Three of these hold a solder wire feeder of about 1 kg in front of its upright carrier plate; with 300 machines a year that makes 900. The feeder's stepper motor, 42.3 mm square and 40 mm long, hangs from the back of the feeder's base into the space between base and plate, and must not touch the plate. Seen from the motor's axis the three stand at (17, -35), (-6, -35) and (8, 26.5) mm; M4 screws come through the 4 mm plate from behind, with 8 mm left for thread, and through the base from the front, with 8.4 mm left.

The motor sets the length: 42 mm leaves 2 mm between its back and the plate. The upper position sets the diameter. Its centre is 26.5 mm above the axis and the motor's side 21.15 mm, so an 8 mm bar passes with 1.35 mm to spare; a 12 mm bar would foul the motor.

I use bright 6061 bar, so only the ends need work: faced to length, chamfered 0.3 mm and tapped M4, 10 mm deep, which takes either screw without bottoming. The wall round the thread is 2 mm.

Strength is no issue. Even if one pillar took the whole 10 N at its far end, 10 x 42 = 420 N mm on a section modulus of 47 mm³ at the thread is about 9 MPa. Both ends are alike, so it cannot be fitted the wrong way round.

The model, in OpenSCAD:

```openscad
// Feeder pillar.

$fn = 96;

PITCH = 0.7;  // M4
PILLAR_L = 42;
PILLAR_D = 8;
CHAMFER = 0.3;
THREAD = 4;
THREAD_DEPTH = 10;
eps = 0.01;

// A cylinder from z = 0 up, with both rims chamfered.
module boss(d, h, c) {
    r = d / 2;
    rotate_extrude()
        polygon([[0, 0], [r - c, 0], [r, c], [r, h - c], [r - c, h], [0, h]]);
}

// A hole down from z = 0.
module hole(d, depth) {
    translate([0, 0, -depth])
        cylinder(d = d, h = depth + eps);
}

// Blind thread, with the tap drill three pitches deeper.
module tapped(m, pitch, depth) {
    hole(m, depth);
    hole(m - pitch, depth + 3 * pitch);
}

module feeder_pillar() {
    difference() {
        boss(PILLAR_D, PILLAR_L, CHAMFER);
        mirror([0, 0, 1])
            tapped(THREAD, PITCH, THREAD_DEPTH);
        translate([0, 0, PILLAR_L])
            tapped(THREAD, PITCH, THREAD_DEPTH);
    }
}

feeder_pillar();
```
